Please design the cover that closes the servo opening in a target drone's right lower wing skin and carries the elevon's servo. Datum: the middle of the elevon's hinge; x forward, y inboard, heights from the chord plane.

- Opening: 96 x 105 mm, corners 8.5, centred at x 92.5, y 66. A frame behind it has a land 19.5 below datum, with M3 threads on 75 x 90.
- Wing surface, to be matched flush: 21.4 below datum at the opening's rear edge, 29 to 30 at the front. The upper skin's inside is at least 20 above datum.
- Servo: shaft along y, at x 110, height 0. Its flange sits at y 58 on four M4 screws, at x 54.5 and 130.5, heights ±8. The 30 mm deep case, from x 60 to 125, reaches inboard to y 102.
- A 38 mm crank with its ball end, between y 29 and 41, points down through the cover and swings ±20°.

The pushrod pulls 280 N at most. Outdoors; 120 a year.

The cover has to follow a curved wing surface outside, sit on a flat land inside and hold the servo on edge. In one piece that shape suits nylon powder printing, and 120 a year would not repay a mould.

The plate is 95 x 104 mm, 0.5 mm clear all round. Between land and wing surface it is about 2 mm thick at the rear and 9 to 10 at the front, where a recess 4 mm deep thins it.

Two posts, 10 x 16 mm, rise from the plate to 13.5 mm above the chord plane. Each takes two M4 brass inserts, entered along the hinge line, so the servo's flange screws straight to them and the pushrod's pull goes into the cover. The 5 mm insert holes keep 2.5 mm of nylon on each side.

A 46 x 15 mm slot lets the crank and ball end swing. The four M3 screws are countersunk, with their heads below the surface.

The model, in CadQuery:

```python
"""Servo cover right, in the elevon's frame: the origin is the brief's datum and Z is up, but X runs aft and Y outboard, so the brief's x and y are negative here."""

import math
import cadquery as cq


def cos(degrees):
    return math.cos(math.radians(degrees))


def tan(degrees):
    return math.tan(math.radians(degrees))


FOIL_SKIN = 1  # on the closely ribbed wings and fins, and on the pods
CLEAR = {3: 3.4, 4: 4.5, 5: 5.5, 6: 6.6, 8: 9}  # clearance holes
INSERT = {3: (4, 6), 4: (5, 8)}  # brass inserts: outside, length
ROOT_S = 205
ROOT_LE, ROOT_TE, LE_SWEEP, TE_SWEEP = 1345, 2405, 51, 33
HALF_THICK, CREST, WEDGE = 0.043, 0.38, 0.58  # inside the skin: elliptic to the crest, flat from WEDGE of the chord
SLOPE = HALF_THICK / (1 - (CREST + WEDGE) / 2)
ELEVON_S = 816
ELEVON_CHORD = 162
WING_SERVO_Y, SERVO_HATCH, SERVO_SCREWS, SERVO_LAND = -58, (-92.5, -66, 95, 104), (75, 90), -19.5  # under the wing
FLIGHT_SERVO = {"length": 65, "nose": 15, "ear": 10, "across": 16, "seat": 17, "arm": 5}
LINK = 110


def aerofoil(u):
    """Half the thickness inside the skin at u of the chord, as a share of the chord."""
    if u <= CREST:
        return HALF_THICK * math.sqrt(max(1 - (1 - u / CREST) ** 2, 0))
    return HALF_THICK - SLOPE * (u - CREST) ** 2 / (2 * (WEDGE - CREST)) if u <= WEDGE else SLOPE * (1 - u)


def leading(s):
    return ROOT_LE + (s - ROOT_S) * tan(LE_SWEEP)


def trailing(s):
    return ROOT_TE + (s - ROOT_S) * tan(TE_SWEEP)


def foil_section(s, wall, sweeps, steps=24):
    """The wing's lower half at span s: curve and flat of the lower surface, lying wall outside the aerofoil, closed above."""
    x0, x1 = leading(s), trailing(s)

    def share(t):
        return WEDGE * (1 - cos(90 * t / steps))

    def plain(t):
        return cq.Vector(share(t), -math.copysign(aerofoil(share(t)), t))

    def point(t):
        along = (plain(t + 0.01) - plain(t - 0.01)).normalized()
        swept = along.y * (tan(sweeps[0]) + share(t) * (tan(sweeps[1]) - tan(sweeps[0])))
        return cq.Vector(x0, 0) + plain(t) * (x1 - x0) + cq.Vector(along.y, -along.x) * (wall * math.hypot(1, swept))

    ends = [(point(t + 0.05) - point(t - 0.05)) * 10 for t in (0, steps)]
    return (
        cq.Workplane("XZ", origin=(0, s, 0))
        .spline([point(t) for t in range(steps + 1)], tangents=ends, parameters=[float(t) for t in range(steps + 1)], scale=False)
        .lineTo(x1, -wall)
        .lineTo(x1, 30)
        .lineTo(x0, 30)
        .close()
        .val()
    )


WING_ENDS, SWEEPS = (140, 1090), (LE_SWEEP, TE_SWEEP)


def wing_body(wall):
    """The right wing's lower half, to wall outside the aerofoil, in the elevon's frame."""
    body = cq.Solid.makeLoft([foil_section(s, wall, SWEEPS) for s in WING_ENDS], True)
    return (
        cq.Workplane(obj=body)
        .translate((ELEVON_CHORD / cos(TE_SWEEP) - trailing(ELEVON_S), -ELEVON_S, 0))
        .rotate((0, 0, 0), (0, 0, 1), TE_SWEEP)
    )


def servo_screws(servo):
    fore = -servo["nose"] - servo["ear"] / 2 - 0.5
    aft = servo["length"] - servo["nose"] + servo["ear"] / 2 + 0.5
    return [(x, y) for x in (fore, aft) for y in (-servo["across"] / 2, servo["across"] / 2)]


HORN_Y = WING_SERVO_Y + FLIGHT_SERVO["seat"] + FLIGHT_SERVO["arm"] / 2


def rounded_block(x, y, length, width, radius, depth):
    """A block with rounded corners, reaching depth below the land."""
    return (
        cq.Workplane("XY", origin=(x, y, SERVO_LAND))
        .rect(length, width)
        .extrude(-depth)
        .edges("|Z")
        .fillet(radius)
    )


def insert_bore(size):
    """The seat of a brass insert, running along -Y from its mouth at the origin and ending in the drill's point."""
    outside, length = INSERT[size]
    radius, depth = outside / 2, length + 1
    return (
        cq.Workplane("XY")
        .polyline([(0, 0), (radius, 0), (radius, -depth), (0, -depth - radius / tan(59))])
        .close()
        .revolve(360, (0, 0, 0), (0, 1, 0))
    )


def make_servo_cover():
    """Lies flush in the lower skin and carries the elevon's servo."""
    x, y, length, width = SERVO_HATCH
    screws = servo_screws(FLIGHT_SERVO)

    cover = rounded_block(x, y, length, width, 8, 20).intersect(wing_body(FOIL_SKIN))
    cover = cover.cut(rounded_block(-LINK + 5, WING_SERVO_Y - 28, 52, 28, 4, 4))

    posts = (
        cq.Workplane("XY", origin=(0, 0, SERVO_LAND))
        .pushPoints([(-LINK + sx, WING_SERVO_Y - 16 / 2) for sx, _ in screws[::2]])
        .rect(10, 16)
        .extrude(13.5 - SERVO_LAND)
    )
    cover = cover.union(posts)
    cover = cover.cut(rounded_block(-LINK, HORN_Y + 3, 46, 15, 3, 20))

    for sx, sz in screws:
        cover = cover.cut(insert_bore(4).translate((-LINK + sx, WING_SERVO_Y, sz)))

    under = cq.Workplane(cq.Plane(origin=(x, y, SERVO_LAND - 2.6), xDir=(1, 0, 0), normal=(0, 0, -1)))
    heads = under.rarray(*SERVO_SCREWS, 2, 2).circle(3.6).extrude(12)
    return (
        cover.copyWorkplane(under)
        .rarray(*SERVO_SCREWS, 2, 2)
        .cskHole(CLEAR[3], 2 * 3.36, 90, depth=4)
        .cut(heads)
    )


result = make_servo_cover()
```
